Between a robot's elbow and wrist runs a tube that carries the wrist servo and hides the elbow motor. Positions are from the elbow's pin along the forearm; angles are about its axis.

- Elbow collar: socket of 46 mm bore, from 49.5 to 60, with a 3 mm dowel at 55, angle 180°. The joint is glued.
- Inside, motor, plugs, cables and a tie need a circle of 42.2 mm.
- Wrist servo's holder: 43.34 mm across, from 160 to 184, with M3 threads at 179.5, at 120, 180 and 240°.
- The turning wrist's skirt has a 48.6 mm bore from 180 to 184.5. Nothing may rub on it.
- Load at the collar: 30 N m bending, when the arm is straight, the hand is blocked along the elbow's pin and the shoulder's drive gives its peak of 64 N m, 598 mm from the grip; 2 N m twist.
- Ten a year, in plain view and handled often.

What lies inside and the skirt outside leave little choice: the bore must exceed 42.2 and the outside stay under 48.6. I take 43 and 48 mm, a 2.5 mm wall, turned from 6061-T6 tube and anodised for handling.

The elbow end is turned down to 45.94 over 10 mm to enter the collar. Its glued surface is about 1,440 mm², so 2 N m of twist gives only 0.06 MPa. The 30 N m of bending gives about 1.8 MPa if the glue alone carries it, and 13.6 MPa in the 1.47 mm wall that is left there; both are small. The dowel hole sets the angle.

At the wrist, the bore widens to 43.4 for the servo's holder, with a lead-in. Three countersunk M3 screws hold it, and their heads must lie flush because the skirt turns just over them. In the usual 6.8 mm countersink a flat head stands 0.19 mm above the round tube at its sides, and leaves only 0.11 of the skirt's 0.3 mm gap. I therefore make the countersinks 7.2 mm: the head sinks 0.2 mm deeper, its sides come level with the tube, and the whole gap stays free. The cone takes 1.9 mm of the 2.3 mm wall there. The tube ends at 184, half a millimetre short of the skirt's inner end.

The part in build123d (millimetres):

```python
"""Forearm tube."""

import math
from collections import namedtuple
from build123d import *

FOREARM = 210
SLIP = 0.03  # added to the hole of a pin that is pushed in by hand
EDGE = 0.4  # edge break where none is given; this tube's is 0.2
PITCH = {2: 0.4, 2.5: 0.45, 3: 0.5, 4: 0.7, 5: 0.8, 6: 1.0, 8: 1.25}
CLEARANCE = {2: 2.4, 2.5: 2.9, 3: 3.4, 4: 4.5, 5: 5.5, 6: 6.6, 8: 8.4}
SUNK_HEAD = 2.24  # ISO 10642, in diameters
TUBE_SINK = 7.2  # wider than on a flat face, so that an M3 head's sides lie level with the round tube
FOREARM_D = 48
COLLAR_D = 53
TUBE_WALL = 2.5
Fork = namedtuple("Fork", "d seam floor end slot corner")  # from the wrist's pin: back to the seam and to the slot's floor, on to the end
WRIST_FORK = Fork(COLLAR_D + 1, 30, 19, 16, 26, 0)
ELBOW_SEAM = 60
FOREARM_SPIGOT_D, FOREARM_START, FOREARM_PIN, FOREARM_PIN_Z = 46, 50, (3, 5), 55  # bonded in the collar, and clocked by a dowel
Servo = namedtuple("Servo", "piece d long nose face flange bore case_screw case_pcd screw pcd socket_r")  # along z from its output face
WRIST_SERVO = Servo("Swivel servo 40", 40, 50, 27, 10.5, 23, 7, 2, 33, 2.5, 16, 16)
PlugSeat = namedtuple("PlugSeat", "servo tube d front out end screws")  # from the seam toward the servo: the front of the servo's holder, the output face, the holder's end
WRIST_SEAT = PlugSeat(WRIST_SERVO, FOREARM_D, 43.4, -4, -6, 20, 0.5)
PLUG_ANGLES = (120, 180, 240)
PLUG_PLAY = 0.06
FOREARM_CLOCK = 90  # how far tube and holder stand turned from the elbow, in which the dowel lies at 270
Drilling = namedtuple("Drilling", "kind at along d depth through sink", defaults=(False, 0))
Turning = namedtuple("Turning", "outer inner", defaults=((),))


def polar(r, angle):
    return r * math.cos(math.radians(angle)), r * math.sin(math.radians(angle))


def ring_of(pcd, angles, z):
    return [(*polar(pcd / 2, a), z) for a in angles]


def drillings(kind, points, along, d, depth, **more):
    return [Drilling(kind, p, along, d, depth, **more) for p in points]


def passages(points, along, screw, depth, sunk=False):
    """Clearance holes for that screw, countersunk if asked."""
    return drillings("drill", points, along, CLEARANCE[screw], depth, through=True, sink=round(SUNK_HEAD * screw + 0.04, 1) if sunk else 0)


def core_of(hole):
    """Diameter and depth of the drill that goes ahead of a tap or a reamer."""
    if hole.kind == "tap":
        return round(hole.d - PITCH[hole.d], 2), hole.depth + 2.5 * PITCH[hole.d]
    if hole.kind == "ream":
        return round(hole.d - 0.2, 1), hole.depth + 1
    return hole.d, hole.depth


def drill(holes):
    """Cuts the holes out of the piece being built, with the drill's point in the blind ones."""
    cutters = []
    for hole in holes:
        r, (core, deep) = hole.d / 2, core_of(hole)
        mouth = [(hole.sink / 2, 0), (r, hole.sink / 2 - r)] if hole.sink else [(r, 0)]
        if hole.kind == "spot":
            foot = [(0, r)]
        elif hole.through or hole.kind == "flat":
            foot = [(r, hole.depth + hole.through), (0, hole.depth + hole.through)]
        else:
            foot = [*([(r, hole.depth), (core / 2, hole.depth)] if core < hole.d else []), (core / 2, deep), (0, deep + 0.3 * core)]
        cutters.append(facing(hole.at, hole.along) * Solid.revolve(half_section([(0, -0.5), (mouth[0][0], -0.5), *mouth, *foot]), 360, Axis.Z))
    add(cutters, mode=Mode.SUBTRACT)


def facing(at, along):
    return Plane(origin=at, z_dir=along).location


def half_section(points):
    """A face through (radius, z) points, to revolve about Z."""
    return Face(Wire.make_polygon([(r, 0, z) for r, z in points]))


def stepped(start, *steps, inside=False, edge=EDGE):
    """The (radius, z) line of a row of (diameter, end) steps, with its sharp edges broken."""
    line, out = [], -1 if inside else 1
    for k, (d, end) in enumerate(steps):
        for z, way, next_to in ((start, 1, k - 1), (end, -1, k + 1)):
            rise = out * (d - steps[next_to][0]) / 2 if 0 <= next_to < len(steps) else 9
            broken = round(min(edge, rise / 2, (end - start) / 3), 2) if d and rise >= 0.3 else 0
            line += [(d / 2 - out * broken, z), (d / 2, z + way * broken)][::way] if broken else [(d / 2, z)]
        start = end
    return line


def section_of(turning):
    outer, inner = turning.outer, turning.inner or [(0, turning.outer[0][1]), (0, turning.outer[-1][1])]
    on_axis = [k for k, (r, z) in enumerate(inner) if not r]
    kept = [p for k, p in enumerate(inner) if p[0] or len(inner) == 2 or 0 < k < len(inner) - 1 or len(on_axis) == len(inner)]
    first = [(0, outer[0][1])] if kept[0] != inner[0] else []
    last = [(0, outer[-1][1])] if kept[-1] != inner[-1] else []
    return half_section([*first, *outer, *last, *kept[::-1]])


def radial(d, z, angles=PLUG_ANGLES):
    """Where screws or pins enter that diameter, and the way they point."""
    return [(at, (*polar(-1, angle), 0)) for at, angle in zip(ring_of(d, angles, z), angles)]


WRIST_SEAM = FOREARM - WRIST_FORK.seam


def tube_seat(seat, seam):
    """The bore for the servo's holder, with a lead-in."""
    start, end = seam - seat.end - 0.5, seam - seat.front
    return [(seat.tube / 2 - TUBE_WALL, start), (seat.d / 2, start), (seat.d / 2, end - 0.5), (seat.d / 2 + 0.5, end)]


FOREARM_TUBE = Turning(
    stepped(FOREARM_START, (FOREARM_SPIGOT_D - PLUG_PLAY, ELBOW_SEAM), (FOREARM_D, WRIST_SEAM - WRIST_SEAT.front), edge=0.2),
    [(FOREARM_D / 2 - TUBE_WALL, FOREARM_START), *tube_seat(WRIST_SEAT, WRIST_SEAM)],
)


def tube_holes(screws):
    return [hole._replace(sink=TUBE_SINK) for at, along in screws for hole in passages([at], along, 3, TUBE_WALL, sunk=True)]


FOREARM_TUBE_HOLES = [
    *tube_holes(radial(FOREARM_D, WRIST_SEAM - WRIST_SEAT.screws)),
    *(Drilling("ream", at, along, FOREARM_PIN[0] + SLIP, TUBE_WALL, True) for at, along in radial(FOREARM_SPIGOT_D, FOREARM_PIN_Z, [270 - FOREARM_CLOCK])),
]
turning = FOREARM_TUBE
holes = FOREARM_TUBE_HOLES

with BuildPart() as piece:
    revolve(section_of(turning), Axis.Z)
    if holes:
        drill(holes)

result = piece.part
```
